Close the two ends of a measuring machine's arm with one kind of plate, 40 a year. The arm is a hollow square, 80 mm over its bonded steel strips, with an M5 thread in each corner at ±30.5 mm.

Measured from the arm's axis, the plate at the probe's end holds:

- a bracket 36 mm wide on its outer face, by two M6 screws at ±10 mm, 26 mm below the axis. It carries 2 kg, 46 mm out, and must lie flat
- a cable gland M12 x 1.5, 24 mm above the axis
- a stop pin in the middle of one side edge. The pin has a shoulder of 12 mm and an M6 stud 10 mm long

The pin meets a rubber buffer 20 mm from the edge, and the drive can push with 400 N. At the other end a cap covers the plate, and its screws pass through into the arm.

The stop pin sets the thickness. 400 N at 20 mm is 8 N m, which the pin's 12 mm shoulder must pass to the plate's edge. A plate 12 mm thick supports that shoulder across its full width and leaves 3 mm of metal on each side of the M6 thread. The thread is 12 mm deep for the 10 mm stud.

The plate is 80 mm square, so it also covers the ends of the strips. It rides on a long overhang, so it is aluminium, milled all over.

The four corner holes are 5.5 mm, with counterbores 5.5 mm deep that sink the M5 heads below the face. The bracket lies flat between them, 7.5 mm clear on each side. At the far end the cap's longer screws use the same holes. The bracket's M6 threads and the gland's M12 x 1.5 go right through. One plate fits both ends, and the far one simply leaves its bracket threads empty.

The model, in CadQuery:

```python
"""End plate."""

import math
import cadquery as cq

SCREWS = {3: (0.5, 3.4, 5.5, 2.5), 4: (0.7, 4.5, 7, 3), 5: (0.8, 5.5, 8.5, 4), 6: (1, 6.6, 10, 5), 8: (1.25, 9, 13, 6),
          10: (1.5, 11, 16, 8), 12: (1.75, 13.5, 18, 10), 16: (2, 17.5, 24, 14), 24: (3, 26, 36, 19)}
ARM = 40
ARM_PORT = 30.5
END_T = 12
END_WIRE = 24
BRACKET_SCREWS = ((-10, -26), (10, -26))

_, hole, head, _ = SCREWS[5]
pitch = SCREWS[6][0]
core = 6 - pitch
pilot = 12 + 2.5 * pitch

plate = (
    cq.Workplane("XY")
    .rect(2 * ARM, 2 * ARM)
    .extrude(END_T)
    .edges("|Z")
    .fillet(2)
    .faces(">Z")
    .workplane(origin=(0, 0, END_T))
    .rarray(2 * ARM_PORT, 2 * ARM_PORT, 2, 2)
    .cboreHole(hole, math.ceil(head + 1), 5.5)
    .faces(">Z")
    .workplane(origin=(0, 0, END_T))
    .pushPoints(BRACKET_SCREWS)
    .hole(6)
    .faces(">Z")
    .workplane(origin=(0, 0, END_T))
    .pushPoints([(0, END_WIRE)])
    .hole(12)  # M12 x 1.5, for a cable gland
)

# A blind tapped hole ends in the drill's point.
side_hole = (
    cq.Workplane("XY", origin=(ARM, 0, END_T / 2))
    .polyline([(0, 0), (0, 6 / 2), (-12, 6 / 2), (-12, core / 2), (-pilot, core / 2), (-pilot - 0.3 * core, 0)])
    .close()
    .revolve(360, (0, 0, 0), (1, 0, 0))
)

result = plate.cut(side_hole)
```
